Students swap the robot's gripper for a suction tool by hand, and we need the body of that tool: 25 a year.

At one end it slips over the robot's tool pin, which is anodised aluminium, 19.94 mm in diameter and 21 mm long, and seats on the flat face round the pin, 43 mm across. A hand knob with an M5 x 20 stud clamps it from the side, its tip in a dimple 12 mm from that face. At the other end, on the axis, sits a suction cup with an M5 stem 6 mm long; it pulls with 20 N at most. When not in use, the tool stands on the deck on its open end, cup up. It gets dropped now and then. Keep it light, since it counts against the arm's payload.

Acetal slides on an anodised pin without seizing, survives a drop and is light: the body weighs under 0.2 kg. It is a plain round part, so it is turned from bar.

The socket is 20 mm in diameter and 22 mm deep. That is 1 mm deeper than the pin is long, so the tool seats on the flat face and not on the pin's tip. A 0.5 mm lead-in helps it on.

The body is 46 mm across. That leaves 13 mm of wall for the knob's M5 thread, a long engagement that plastic needs under a hand knob. It also gives the tool a foot to stand on: with its centre of mass about 45 mm up, it tips only past some 25°. The body is 84 mm long, with a 5 mm chamfer at the cup end, where a blind M5 thread 8 mm deep takes the stem.

The part in build123d (millimetres):

```python
"""Suction tool."""

from functools import cache
from build123d import *

UP = (0, 0, 1)
RIGHT = (1, 0, 0)
BACK = (0, 1, 0)
CUT = Mode.SUBTRACT


def seat(point, way, x_dir=None):
    """A place whose z axis points along way."""
    return Location(Plane(origin=point, z_dir=way, x_dir=x_dir or (BACK if abs(way[0]) > 0.9 else RIGHT)))


def seats(points, way, frame=Location()):
    return [frame * seat(point, way) for point in points]


PITCH = {3: 0.5, 4: 0.7, 5: 0.8, 6: 1.0, 8: 1.25}
LEAD_IN = 0.5
KNOB_LEVEL = 12
SHANK_PIN = 20
SHANK_PIN_LONG = 21
SUCTION_D = 46
SUCTION_LONG = 84


def outline(points):
    """A face through points (x, y), or (x, y, r) for a rounded corner."""
    face = Face(Wire.make_polygon([p[:2] for p in points]))
    for x, y, r in (p for p in points if len(p) > 2):
        face = face.fillet_2d(r, [face.vertices().sort_by_distance((x, y, 0))[0]])
    return face if face.normal_at().Z > 0 else -face


def spun(points):
    """The solid that a section (radius, z) sweeps round z."""
    return Solid.revolve(Plane.XZ * outline(points), 360, Axis.Z)


def turned(points, mode=Mode.ADD, frame=Location()):
    with BuildSketch(Plane(frame * Plane.XZ.location)) as section:
        add(outline(points))
    revolve(section.sketch, Axis(frame), mode=mode)


def sink(points, way, section):
    with Locations(*seats(points, way)):
        add(spun(section), mode=CUT)


def drilled(points, way, d, deep):
    """Plain holes, or threads that go right through, entered from the side that way points to."""
    sink(points, way, [(0, 0), (d / 2, 0), (d / 2, -deep), (0, -deep)])


def tapped(points, way, m, deep):
    """Blind threads, their core drilled three pitches deeper."""
    core, floor = (m - PITCH[m]) / 2, deep + 3 * PITCH[m]
    sink(points, way, [(0, 0), (m / 2, 0), (m / 2, -deep), (core, -deep), (core, -floor), (0, -floor - 0.6 * core)])


@cache
def make_suction_tool():
    """The spare tool: it stands on its mouth, at z = 0."""
    with BuildPart() as tool:
        turned([(SHANK_PIN / 2 + LEAD_IN, 0), (SUCTION_D / 2, 0), (SUCTION_D / 2, SUCTION_LONG - 5), (SUCTION_D / 2 - 5, SUCTION_LONG), (0, SUCTION_LONG), (0, SHANK_PIN_LONG + 1), (SHANK_PIN / 2, SHANK_PIN_LONG + 1), (SHANK_PIN / 2, LEAD_IN)])
        drilled([(SUCTION_D / 2, 0, KNOB_LEVEL)], RIGHT, 5, 15)
        tapped([(0, 0, SUCTION_LONG)], UP, 5, 8)
    return tool.part


result = make_suction_tool()
```
